The rotor that hands out tennis balls one by one is yours. Balls are 67 mm; up to 91 N of them press from above. Datum: the shaft's shoulder, on the turning axis, z up.

- Shaft: 8 mm with a flat 3 mm from the axis, 22.7 mm long, M4 thread in its end
- Steel deck at z −4.5, with a 73 mm drop hole centred 64 mm from the axis
- Round well about it, 216 mm across at the deck
- A fixed spring leaf over the drop hole, its underside at z 71.5, holds back the balls above; it comes within 35 mm of the axis
- A removable stirrer tube, 15 mm bore, stands over the middle; its lower end is at z 48, and an M4 cross screw locks it at z 64

It must deliver a ball every 1.8 s at no more than 12 rpm. The drive gives 4 N m, and up to 6 N m against a jam, when it may reverse. Balls can be damp and gritty. Build rate: 6,000 a year.

One ball in 1.8 s at 12 rpm needs at least three pockets. I use four, which run at 8.3 rpm and leave 17 mm between bores. Each is 73 mm at its narrowest, 6 mm over the ball, and widens downward so that a ball drops freely.

The disc is 210 mm across, 3 mm clear of the well. Its face is only 3 mm thick. Skirts round the pockets and four ribs that rise to the hub make it stiff, and the ribs also nudge balls toward the pockets.

A hollow post carries the stirrer tube and gives access to the M4 screw on the shaft. The cross hole is drilled; everything else draws straight from the mould.

PA6-GF30 is for the thin face and for its grip on the sleeve that takes the shaft. In a jam, at 6 N m, the edge of the flat sees about 113 MPa over 22.7 mm. Damp PA6-GF30 breaks at about 110 MPa, so a bore directly in the plastic would have no reserve. The D-shaped bore is therefore in a knurled, zinc-plated steel sleeve, 14 mm across and 23 mm long, moulded into a hub that is 20 mm across at its foot. Round the sleeve the plastic sees under 1 MPa of shear. The M4 screw clamps the sleeve against the shaft's shoulder. The sleeve is turned as a piece of its own, with an 8.05 mm bore and the flat 3.03 mm from the axis; the model below is the moulding round it. Repeated jams must still be tested.

The model, in build123d:

```python
"""Feed disc."""

from build123d import *

WALL = 3
BALL_WAY = 73
DISC_R = 105
POCKET_R = 64
POCKETS = 4
DISC_DEPTH = 23
RIB_TOP = 48
POST_TOP = 76
LOCK_Z = 64
SLEEVE_D = 14  # the knurled steel sleeve, from z 0 to DISC_DEPTH


def cone(x, y, z0, z1, d0, d1):
    return Solid.make_cone(d0 / 2, d1 / 2, z1 - z0, Plane((x, y, z0)))


def rod(at, way, d, length):
    return Solid.make_cylinder(d / 2, length, Plane(at, z_dir=way))


X = Vector(1, 0, 0)


def mirrored(corners):
    """Corners of the +u half, and those of the other half."""
    return [*corners, *((-u, *rest) for u, *rest in corners[::-1] if u)]


def turned(profile):
    """A body of revolution about z through (radius, z)."""
    with BuildPart() as body:
        with BuildSketch(Plane.XZ):
            Polygon(*profile, align=None)
        revolve(axis=Axis.Z)
    return body.part


def pierced(holes, t):
    """Holes (place on a face, direction into the sheet, diameter)."""
    return [rod(Vector(at) - way * 0.5, way, d, t + 1) for at, way, d in holes]


def feed_disc_blank():
    """The moulding; the steel sleeve with the D-shaped bore fills the round seat in its hub."""
    top = DISC_DEPTH + WALL
    with BuildPart() as disc:
        add(turned([(0, 0), (SLEEVE_D / 2 + WALL, 0), (SLEEVE_D / 2 + WALL + 0.4, DISC_DEPTH), (DISC_R, DISC_DEPTH), (DISC_R, DISC_DEPTH + 2), (DISC_R - 0.3, top + 3), (DISC_R - 2.6, top + 3), (DISC_R - 3, top), (7.8, top), (7.4, RIB_TOP), (7.1, POST_TOP), (0, POST_TOP)]))
        with BuildSketch(Plane.YZ.offset(6), mode=Mode.PRIVATE) as section:
            Polygon(*mirrored([(1.6, top), (1.2, RIB_TOP)]), align=None)
        rib = extrude(section.sketch, DISC_R - 8, dir=X, mode=Mode.PRIVATE).split(Plane((12, 0, RIB_TOP), z_dir=(-(RIB_TOP - top - 3), 0, 12 - DISC_R)))
        with PolarLocations(0, POCKETS, 180 / POCKETS):
            add(rib)
        r = BALL_WAY / 2
        with PolarLocations(POCKET_R, POCKETS):
            add(cone(0, 0, 0, DISC_DEPTH, 2 * r + 5.4, 2 * r + 6))
            add(turned([(0, -1), (r + 0.3, -1), (r, DISC_DEPTH), (r + 1.5, top + 0.5), (0, top + 0.5)]), mode=Mode.SUBTRACT)
        add([rod((0, 0, -1), (0, 0, 1), SLEEVE_D, DISC_DEPTH + 1), cone(0, 0, DISC_DEPTH, POST_TOP + 1, 9.4, 10.4)], mode=Mode.SUBTRACT)
    return disc.part


DISC_PIN = (Vector(-7.3, 0, LOCK_Z), X, 4.5)

with BuildPart() as disc:
    add(feed_disc_blank())
    add(pierced([DISC_PIN], 15), mode=Mode.SUBTRACT)

result = disc.part
```
